Two round eyes give a toy robot its face; they do no work, but must stay on when a child picks at them. Each one is pushed once into a 4.0 mm hole through the flat front, 2.4 mm thick, of a barrel 13.6 mm across, should cover most of that front, and has the head's deck 7.5 mm above the hole's axis, with the second eye 19.4 mm to the side. The year's need is 400,000.

Since the eye goes in once and should stay, its peg has four fine ribs, 0.2 mm tight in all, which crush to fit the hole. They forgive the tolerance of two mouldings and need no glue.

The face is 13 mm across. It nearly fills the 13.6 mm barrel front and stays 1 mm below the deck. The eye stands 7 mm out, and a solid piece that thick would sink as it cools. So it is a cup, open at the back, with a 1.3 mm side wall at the mouth and a front of 1.5 to 1.8 mm.

A raised rim surrounds a slightly domed front, which reads as an eye without print. The 3 mm peg grows from a post in the cup's middle. Left solid, that post would be up to 4.8 mm thick behind a front of about 1.7 mm, and the middle of the face would still sink. So it is cored from the peg's tip with a 2 mm hole 7.6 mm deep, which has 0.5° of draft and leaves walls of 0.9 mm in the peg and 1.3 to 1.5 mm in the post. The thickest spot, where the post's wall meets the front, is then about 2 mm across instead of 4.8. That is still a little more than the front alone, so a faint ring may show on the face; the first mouldings must be looked at for it. ABS is moulded with the parting line and gate at the open end, where the barrel hides them, and the outside has 1° of draft.

The part in build123d (millimetres):

```python
"""Eye. A cup whose open end lies on the barrel at z = 0."""

import math
from build123d import *

HOLE = 4.0  # every socket
FIT = 0.06  # interference over round ribs, which are for pins that come apart; the eye has none
CRUSH = 0.2  # interference over the fine ribs, twice the tolerance of steel that is not tuned
ROUND_RIB, CRUSH_RIB, RIB_RAMP = (0.35, 1.5), (0.5, 0.7), 0.6  # a rib's height and foot, and its lead-in
RIB_TOP = {FIT: 0.02, CRUSH: 0.05}  # what comes off a rib's crest, so that it bears on a land
RELIEF = 0.2
LEAD = 0.4  # height of the bevel round the front's outer edge
DRAFT = 1.0
EYE_D = 13
EYE_L = 7
CORE_D, CORE_DRAFT = 2.0, 0.5  # the hole that cores peg and post, at the peg's tip


def polar(r, angle, centre=(0, 0)):
    return centre[0] + r * math.cos(math.radians(angle)), centre[1] + r * math.sin(math.radians(angle))


def level(z):
    return Plane.XY.offset(z)


def outline(points, plane=Plane.XY, radius=0):
    with BuildSketch(plane) as sketch:
        with BuildLine():
            Polyline(*points, close=True)
        make_face()
        if radius:
            fillet(sketch.vertices(), radius)
    return sketch.sketch


def turned(profile):
    """A half section of (radius, z) points, to revolve about z."""
    return outline(profile, Plane.XZ)


def raise_to(sketch, height, lean=0.0, mode=Mode.ADD):
    """Extrudes a level sketch up or down; with an angle of draft it narrows on its way."""
    way = (0, 0, math.copysign(1, height))
    for face in sketch.faces():
        with BuildPart() as feature:
            extrude(face, abs(height), dir=way)
            if lean:
                draft(feature.faces().sort_by(Axis.Z)[1:-1], Plane(face.center(), z_dir=way), lean)
        add(feature.part, mode=mode)


def rib_section(fit, z):
    """A round rib or a fine one, with its crest on the origin, pointing to +x."""
    high, foot = CRUSH_RIB if fit == CRUSH else ROUND_RIB
    points = (-high, foot / 2), (0, 0), (-high, -foot / 2)
    with BuildSketch(level(z)) as sketch:
        with BuildLine():
            (Polyline if fit == CRUSH else ThreePointArc)(*points)
            Line(points[2], points[0])
        make_face()
    return sketch.sketch


def grip_ribs(edges, z0, z1, fit=CRUSH, ramp=RIB_RAMP):
    """Ribs from z0, where a ramp leads on to them, to z1. Each is given by the place of its crest and the way that it points."""
    way = math.copysign(1, z1 - z0)
    with BuildPart() as rib:
        raise_to(rib_section(fit, z0), z1 - z0)
        if ramp:
            split(bisect_by=Plane((0, 0, z0 + way * ramp), z_dir=(-ramp, 0, way * 0.3)))
    with Locations(*[Pos(*at) * Rot(0, 0, angle) for at, angle in edges]):
        add(rib.part)


def peg(hole, centres, root, tip, fit=CRUSH):
    """Ribbed pegs for holes of this size, from root to tip."""
    way, r, crest = math.copysign(1, tip - root), (hole - RELIEF) / 2, (hole + fit) / 2
    point = crest + RIB_TOP[fit]
    with BuildPart() as pin:
        grip_ribs([(polar(point, angle), angle) for angle in (0, 90, 180, 270)], tip, root, fit, 0)
        revolve(turned([(0, root), (crest, root), (crest, tip - way * 0.8), (r - 0.05, tip - way * 0.3), (0, tip - way * 0.3)]), mode=Mode.INTERSECT)
        revolve(turned([(0, root), (r, root), (r, tip - way * 0.3), (r - 0.3, tip), (0, tip)]))
    with Locations(*centres):
        add(pin.part)


def slope(length, lean=DRAFT):
    return length * math.tan(math.radians(lean))


r = EYE_D / 2
with BuildPart() as eye:
    revolve(turned([(0, 0), (HOLE / 2 + 0.3, 0), (HOLE / 2 + 0.4, EYE_L - 2.4), (r - 1.4, EYE_L - 2.4), (r - 1.3, 0), (r, 0), (r - slope(EYE_L), EYE_L - LEAD), (r - 0.5, EYE_L),
                    (r - 1.2, EYE_L), (r - 1.6, EYE_L - 0.9), (0, EYE_L - 0.6)]))
    peg(HOLE, [(0, 0)], 0, -3)
    # cored up to the back of the front, so that the middle of the face doesn't sink
    revolve(turned([(0, -3), (CORE_D / 2, -3), (CORE_D / 2 - slope(EYE_L - 2.4 + 3, CORE_DRAFT), EYE_L - 2.4), (0, EYE_L - 2.4)]), mode=Mode.SUBTRACT)

result = eye.part
```
